This is the upright shaft on which the outer end of a tool arm swings. Datum: the top face of its housing, z up.

- Two bearings, 17 × 35 × 10 mm, stand in the housing from z = −48 to −4, with a 24 mm spacer between their inner rings. A 5 mm pin at z = −23 keys the spacer to you.
- A cap clamps the lower inner ring from below with an M8 screw.
- The housing's top has an arc groove at 23 mm radius, 6.4 mm wide and 4 mm deep. A 6 mm stop pin must hang in it from your part.
- A mild steel tube, 28 mm outside and 22 mm inside, stands on your part, its end at z = 14.

The tube bends you with 38 N m. Keep dust out of the groove. 150 a year.

The tube is to be welded on, so the spindle is S355, which welds well, and it is turned in one piece.

The 17 mm journal ends at z = −47.5, half a millimetre short of the lower ring's face, so the cap clamps the ring and not the shaft. A 22 mm shoulder holds the upper ring.

Above the housing a collar, 56 mm across and 9.5 mm thick, runs 0.5 mm clear of its top. It holds the stop pin and covers the groove, whose outer edge is at 26.2 mm radius.

A 42 mm seat takes the tube's end and the weld. A spigot, 21.7 mm across and 15 mm long, centres the tube.

Where the journal meets its shoulder, the bending gives 38,000 / 482 mm³ = 79 MPa. The hole for the spacer's pin, which points the way the load hangs, is worse. It lies 20 mm above the lower bearing's centre, of 34 mm between the two, so it takes 38,000 × 20 / 34 = 22,400 N mm. It leaves 482 − 5 × 17² / 6 = 241 mm³, which gives 93 MPa. Both are before any notch effect. S355 yields at 355 MPa.

The model, in FreeCAD:

```python
"""Head spindle. z points up as in the brief, but its zero lies 34 mm below the housing's top face."""

import FreeCAD as App
import Part
from FreeCAD import Vector

DOWEL_PRESS = 0.02  # the stop pin's hole is reamed this much under
DRUM_PIN_PLAY = 0.02  # the spacer's pin goes in between fitted bearings, so it slides in, with retaining compound
LEAD = 0.5  # lead-in chamfer
PITCH = {3: 0.5, 4: 0.7, 5: 0.8, 6: 1, 8: 1.25, 10: 1.5, 12: 1.75}
B6003 = (17, 35, 10, 22.8)
HOUSING_Z = (-18, 34)
HOUSING_FLOOR = 4
HEAD_SPACER = 24
HEAD_SHOULDER_D = 22
HEAD_DRUM_PIN = (5, 25)
HEAD_STOP_R = 23
HEAD_STOP_D = 6
COLLAR_D, COLLAR_Z, SEAT_D, SEAT_Z, SPINDLE_SPIGOT = 56, (34.5, 44), 42, 48, 15
HEAD_BEARING_Z = HOUSING_Z[0] + HOUSING_FLOOR
HEAD_STACK = 2 * B6003[2] + HEAD_SPACER
LOCK_Z = 11
TUBE_D = 28
TUBE_WALL = 3


def turned(points):
    """A turned piece about z, through corners (radius, z)."""
    corners = [Vector(r, 0, z) for r, z in points]
    face = Part.Face(Part.makePolygon(corners + corners[:1]))
    return face.revolve(Vector(0, 0, 0), Vector(0, 0, 1), 360)


def core_drill(d):
    return round(d - PITCH[d] + 0.01, 1)


def drill_depth(d, thread):
    return thread + 3 * PITCH[d]


def tapped_hole(d, thread):
    """The cutter of a blind tapped hole that goes up from the origin."""
    core, depth = core_drill(d) / 2, drill_depth(d, thread)
    return turned([(0, 0), (d / 2, 0), (d / 2, thread), (core, thread), (core, depth), (0, depth + 0.6 * core)])


def drilled_hole(d, depth):
    """The cutter of a drilled hole that goes up from the origin."""
    return turned([(0, 0), (d / 2, 0), (d / 2, depth), (0, depth + 0.3 * d)])


HEAD_STOP_IN, END_SCREW_THREAD = 6.5, 11.5

end, shoulder, spigot = HEAD_BEARING_Z + 0.5, HEAD_BEARING_Z + HEAD_STACK, TUBE_D / 2 - TUBE_WALL - 0.15
top = SEAT_Z + SPINDLE_SPIGOT

spindle = turned([
    (0, end),
    (B6003[0] / 2 - 1, end),
    (B6003[0] / 2, end + 1),
    (B6003[0] / 2, shoulder),
    (HEAD_SHOULDER_D / 2, shoulder),
    (HEAD_SHOULDER_D / 2, COLLAR_Z[0]),
    (COLLAR_D / 2 - LEAD, COLLAR_Z[0]),
    (COLLAR_D / 2, COLLAR_Z[0] + LEAD),
    (COLLAR_D / 2, COLLAR_Z[1] - 1),
    (COLLAR_D / 2 - 1, COLLAR_Z[1]),
    (SEAT_D / 2, COLLAR_Z[1]),
    (SEAT_D / 2, SEAT_Z - 1),
    (SEAT_D / 2 - 1, SEAT_Z),
    (spigot, SEAT_Z),
    (spigot, top - 1),
    (spigot - 1, top),
    (0, top),
])

end_screw = tapped_hole(8, END_SCREW_THREAD).translated(Vector(0, 0, end))
drum_pin = Part.makeCylinder((HEAD_DRUM_PIN[0] + DRUM_PIN_PLAY) / 2, 2 * B6003[0],
                             Vector(-B6003[0], 0, LOCK_Z), Vector(1, 0, 0))
stop_pin = drilled_hole(HEAD_STOP_D - DOWEL_PRESS, HEAD_STOP_IN).translated(Vector(HEAD_STOP_R, 0, COLLAR_Z[0]))

result = spindle.cut(end_screw).cut(drum_pin).cut(stop_pin)
Part.show(result)
```
